At the tip of a clamp's screw sits a 7.5 mm steel ball, and this part passes its 2.5 kN push to the work while the ball turns inside it. With the ball's centre as datum, the neck behind is 4.8 mm thick for the first 4 mm and then widens to 8.3 mm over 4.5 mm; the part must tilt at least 10° each way, stay on when the screw is withdrawn, and come to rest in the mouth of a nut that flares from 9 to 13 mm at 120°. A soft cap with a 19 mm bore snaps over its front, held by a bead 0.4 mm high whose edge lies 1.4 mm from the cap's floor, but beside hot welds the part works bare; 5,000 a year.

Keeping the ball captive without a further piece calls for a metal that can be closed round it. I choose C10C, cold headed with the lip standing open at the seat's 7.7 mm. After zinc plating and fitting, the 1 mm lip is crimped to 6.4 mm, which puts 0.55 mm behind the ball on each side. It meets the neck only at about 16° of tilt.

The cup round the ball is 10 mm across, and its tapered lip enters the nut's mouth as the backward stop. There are 4.6 mm of solid steel between the seat and the front face.

The front is a 19 mm disc with an 18.2 mm flat, which spreads the force to 2,500 / 260 = 9.6 MPa. Its rim is 1.2 mm thick, so the cap's bead closes behind it, and R0.4 corners ease the cap on. From the rim the back slopes down to the cup.

CAD program (FreeCAD, mm):

```python
"""Pad. The lip stands open at the seat's diameter until it is crimped behind the ball."""

import FreeCAD as App
import Part
from FreeCAD import Vector

BALL_D = 7.5
CUP_D, CUP_Z = 10, 5
SEAT_D = BALL_D + 0.2  # as headed, greased
LIP_D, LIP_T, LIP_Z = 6.4, 1, -2.3
PAD_D, PAD_RIM, PAD_Z, PAD_R = 19, 1.2, 8.5, 0.4


def pad_outline(lip_d):
    points = [(0, 0), (lip_d / 2, 0), (lip_d / 2, LIP_Z), (lip_d / 2 + LIP_T, LIP_Z), (CUP_D / 2, 0),
              (CUP_D / 2, CUP_Z), (PAD_D / 2, PAD_Z - PAD_RIM), (PAD_D / 2, PAD_Z), (0, PAD_Z), (0, 0)]
    return Part.Face(Part.makePolygon([Vector(x, 0, z) for x, z in points]))


lip_d = LIP_D

pad = pad_outline(lip_d).revolve(Vector(0, 0, 0), Vector(0, 0, 1), 360)
rims = [e for e in pad.Edges if isinstance(e.Curve, Part.Circle) and e.Curve.Radius > CUP_D / 2 - 0.01]
pad = pad.makeFillet(PAD_R, rims)
pad = pad.cut(Part.makeSphere(SEAT_D / 2))

result = pad
Part.show(result)
```
